Three weights hang on a soft strap under a pool cleaner and help it to right itself. You have the heavy inside of one weight. It should have at least 40 g and stay on the strap by itself until its two casing halves are snapped over it.

Datum: the middle of the strap's section. The strap is 22 mm wide and 5.4 thick in the middle, and thins evenly to 4.8 at its edges. One edge has a notch, 12.2 mm long, that begins 7.9 mm from the middle. The casing halves close from above and below. Each has a cavity 28.9 mm across that narrows to 26.9 mm at its ceiling, 8.9 mm up, and an inward bead, 27.8 mm across, between 3.7 and 4.4 mm, that needs something to catch on.

Pool water gets in. The strap drags and swings but must not let the weight slide along it. Yearly need: 150,000.

Forty grams in a cavity of this size calls for metal. Zinc die-casts to finished shape at 150,000 a year: about 7.2 cm³ at 6.7 g/cm³ gives 48 g. Pool water would corrode it, so it is tumbled and powder-coated.

The slug is pushed on from the strap's edge. Its slot is 4.9 mm wide at the narrowest, beside the bridge, where the strap has thinned to 4.96 mm. At the strap's middle the slot is 5.26 mm wide against 5.4 mm, so the bare metal pinches by 0.14 mm at most. That holds the 48 g slug on a strap of full thickness. But a strap moulded 0.2 mm thin has 0.06 mm of play, and the powder coat can't be counted on to fill it, because it comes out thin deep in so narrow a slot. Such a slug can slip off before its casing is on, so the part as drawn misses that need. Each face of the slot must get a ridge, 1 mm wide and 0.15 mm high, that runs from the slot's mouth to the middle of the bridge. It pinches even the thin strap by 0.24 mm, takes little force to push on and draws with the mould blade. A 12 mm bridge across one side of the slot drops into the strap's notch and stops it sliding along.

The slot widens by 1.3° a side from the bridge, which is the draft for the two mould blades that meet there.

The body is 27.4 mm across, so it passes the casing's bead. On each face two short barbs stand out to 28.6 mm, from 4.6 mm up, just above where the bead comes to rest. They catch it by 0.4 mm.

CAD program (FreeCAD, mm):

```python
"""Weight core. A dense slug that is pushed onto the strap from its edge and pinches it, its bridge in the notch; powder-coated because pool water reaches it."""

import math
import FreeCAD as App
import Part
from FreeCAD import Vector

STRAP_T = 5.4
WEIGHT_R = 19.5
WEIGHT_H = 10.4
CORE_R, CORE_TOP_R, CORE_H, CORE_WAIST_R, CORE_WAIST_Z = 14.3, 13.2, 8.7, 13.7, 4.2
BRIDGE_Y = 8
BRIDGE_HALF = 6
CORE_BARB_HALF = 6


def tan(degrees):
    return math.tan(math.radians(degrees))


def outline(*points):
    """A closed face through points."""
    corners = [Vector(*p) for p in points]
    return Part.Face(Part.makePolygon(corners + corners[:1]))


def blade(at, thickness, half, draft=1):
    """A rib along x that is thickest on the parting plane and thins toward both sides."""
    thin = thickness / 2 - half * tan(draft)
    section = [(0, at - thickness / 2), (half, at - thin), (half, at + thin), (0, at + thickness / 2), (-half, at + thin), (-half, at - thin)]
    return outline(*[(-WEIGHT_R, y, z) for y, z in section]).extrude(Vector(2 * WEIGHT_R, 0, 0))


def core_slot():
    """The strap's way into a weight's core; it narrows toward the bridge."""
    jaw = STRAP_T / 2 - 0.25
    edge = [(y, jaw + abs(y - BRIDGE_Y) * tan(1.3)) for y in (-WEIGHT_R, BRIDGE_Y, WEIGHT_R)]
    section = edge + [(y, -z) for y, z in reversed(edge)]
    slot = outline(*[(-WEIGHT_R, y, z) for y, z in section]).extrude(Vector(2 * WEIGHT_R, 0, 0))
    bridge = outline(
        (-BRIDGE_HALF, BRIDGE_Y, -STRAP_T),
        (BRIDGE_HALF, BRIDGE_Y, -STRAP_T),
        (BRIDGE_HALF - 0.6, WEIGHT_R, -STRAP_T),
        (0.6 - BRIDGE_HALF, WEIGHT_R, -STRAP_T),
    ).extrude(Vector(0, 0, 2 * STRAP_T))
    return slot.cut(bridge)


waist = Part.makeCylinder(CORE_WAIST_R, 2 * CORE_WAIST_Z, Vector(0, 0, -CORE_WAIST_Z))
top = Part.makeCone(CORE_WAIST_R, CORE_TOP_R, CORE_H - CORE_WAIST_Z, Vector(0, 0, CORE_WAIST_Z))

barbs = Part.makeCylinder(CORE_R, 0.6, Vector(0, 0, CORE_WAIST_Z + 0.4))
barbs = barbs.fuse(Part.makeCone(CORE_R, CORE_TOP_R - 0.1, CORE_H - CORE_WAIST_Z - 1.5, Vector(0, 0, CORE_WAIST_Z + 1)))
barbs = barbs.common(Part.makeBox(2 * WEIGHT_R, 2 * CORE_BARB_HALF, 2 * WEIGHT_H, Vector(-WEIGHT_R, -CORE_BARB_HALF, -WEIGHT_H)))

origin, up = Vector(0, 0, 0), Vector(0, 0, 1)
core = waist.multiFuse([top, barbs, top.mirror(origin, up), barbs.mirror(origin, up)]).removeSplitter()
core = core.common(blade(0, 2 * CORE_H - 0.02, WEIGHT_R))
core = core.cut(core_slot())

result = core.removeSplitter()
Part.show(result)
```
